- Moving arm of a switch pole: carries 30 A and presses its contact shut with 52 N.
- Datum (mm), switch open: the crossbar's axis; x towards the contact, y away from the fixed contact.
- Pivot: 4 mm pin at x 14, y 14. Spacers leave 4.4 for the arm.
- Spring: along y at x 0, from y 7.5 to 22.5; 10.8 outside, 7.4 inside. It pushes the arm out.
- Rest: a steel floor at y 7.5, which ends at x 25.
- Contact pad: 10 x 4, brazed on, centred at x 49, y 4. To close, the crossbar turns 26 degrees and the arm gives back 7.5; the pad must then lie flat on the fixed contact.
- A 6 mm² flexible link is welded on at x −22, y 5.
- Room: nothing beyond y 35 at any angle, nor beyond y 29 between x 20 and x 32, where a screw boss hangs down.
- Arcs at the contact end.
- Yearly need: 3,000, three per switch.

The current should cross no sliding joint, so the arm is a single piece from flexible link to contact. It is laser cut from 4 mm copper ETP and silver plated; this thickness fits the 4.4 mm between the spacers and matches the pad's width.

The arm has to reach over the spring to get to the link, hence the hooked tail. Its narrowest parts are 7 mm high: 30 / (7 x 4) = 1.1 A/mm². The spring needs 52 x 30 / 14 = 111 N, which bends the arm at the spring seat's edge by 111 x 7 / (4 x 7² / 6) = 24 MPa. That is low enough for copper softened by brazing.

The pad's seat is tilted by 26 − 7.5 = 18.5 degrees, so it comes level as the contacts close. A nub 6 mm wide and 3 mm long enters the spring and keeps it in place. In front of the pivot a heel reaches down to the steel floor and stops the arm when the switch is open.

CAD program (build123d, mm):

```python
"""Contact arm. The spring pushes up the tail until the heel lies on the steel floor. The pad is brazed on the nose, the flexible link welded to the tail."""

from build123d import *

THROW = 26
WIPE = 7.5
BAR_SEAT = 6
CARRIER_T = 1.5
ARM_T = 4
WEB = BAR_SEAT + CARRIER_T
ARM_PIVOT = Vector(14, 14)
ARM_NOSE = Vector(49, 4)
ARM_TAIL = Vector(-22, 5)
SPRING_ROOM = 15
PAD_L = 10
PIN_HOLE = 4.2


def ray(start, length, angle):
    return Vector(start) + Vector(length, 0).rotate(Axis.Z, angle)


def outline(*corners):
    """A face from corners (x, y) or (x, y, radius)."""
    with BuildSketch() as face:
        with BuildLine():
            FilletPolyline([c[:2] for c in corners], radius=[c[2] if c[2:] else 0 for c in corners], close=True)
        make_face()
    return face.sketch


def holes(d, *places):
    with Locations(*places):
        Circle(d / 2, mode=Mode.SUBTRACT)


seat, tail = WEB + SPRING_ROOM, ARM_TAIL.X
nose = [tuple(ray(ARM_NOSE, s * (PAD_L / 2 + 0.5), THROW - WIPE))[:2] for s in (-1, 1)]
with BuildPart() as arm:
    with BuildSketch():
        add(outline((tail, 1, 1), (tail + 7, 1, 1), (tail + 7, seat, 2), (-3, seat), (-3, seat - 3, 1), (3, seat - 3, 1), (3, seat),
                    (7, seat, 1), (8.5, 9, 3), (19, 9, 1), (20.5, WEB, 0.5), (24, WEB, 0.5), (26, 9.5, 2), (41, 9.5, 3), *nose,
                    (50, 18.5, 5), (27, 18.5, 10), (10, seat + 7, 10), (tail, seat + 7, 8)))
        holes(PIN_HOLE, ARM_PIVOT)
    extrude(amount=ARM_T / 2, both=True)

result = arm.part
```
